A tool head sweeps sideways on two horizontal profile rails, one above the other. This part carries one rail. Datum: the middle of its length.

- The rail is size 20, 977.5 mm long, centred, with M5 screw holes every 60 mm, one of them at the middle.
- The frame behind holds it at 335 mm either side.
- End posts, 40 mm wide, join it to its twin at 570 mm either side, and must be fully backed.
- The rail brings up to 0.6 kN square to the wall, anywhere over 450 mm either side, and under 0.3 kN of weight.
- The rail's seat must stay bare of paint.
- Two per machine, 200 a year.

I use 40 x 40 x 3 tube in S235, sawn square at 1,180 mm, so that it ends flush with the outer faces of the end posts.

With 0.6 kN midway between the supports 670 mm apart, it bends with 100 N m. On about 4,400 mm³ at a screw hole that is 23 MPa, and the sag is 0.2 mm.

A 3 mm wall holds too little M5 thread. The front wall therefore has 5.5 mm clearance holes, and the threads lie in a separate strip inside. Two 8 mm holes, 300 mm either side, let that strip be plug-welded from outside. The rail lies over these welds, so they are dressed flush with the wall.

Nine screw holes at 120 mm use every second hole of the rail, enough for the small weight across it. The rear wall stays whole.

CAD program (CadQuery, mm):

```python
"""Beam."""

import cadquery as cq

MAST_TUBE = (40, 40, 3, 4)
CLEAR = {4: 4.5, 5: 5.5, 6: 6.6, 8: 9, 10: 11}  # ISO 273 medium
RAIL_PITCH = 60
PLUG_WELD = 8
BEAM_PLUG_WELDS = (-300, 300)
BEAM_L = 1180
CROSS_RAIL_SCREWS = [2 * RAIL_PITCH * k for k in range(-4, 5)]  # every second hole


def tube(size, length):
    """A length of tube along z about its middle."""
    w, h, wall, r = size
    bore = cq.Workplane("XY").box(w - 2 * wall, h - 2 * wall, length).edges("|Z").fillet(r - wall)
    return cq.Workplane("XY").box(w, h, length).edges("|Z").fillet(r).cut(bore)


size = MAST_TUBE
length = BEAM_L
one_wall = [(CLEAR[5], CROSS_RAIL_SCREWS), (PLUG_WELD, BEAM_PLUG_WELDS)]

bar = tube(size, length).copyWorkplane(cq.Workplane("YZ", origin=(size[0] / 2, 0, 0)))
for d, places in one_wall:
    bar = bar.pushPoints([(0, z) for z in places]).hole(d, size[2] + 1)

result = bar
```
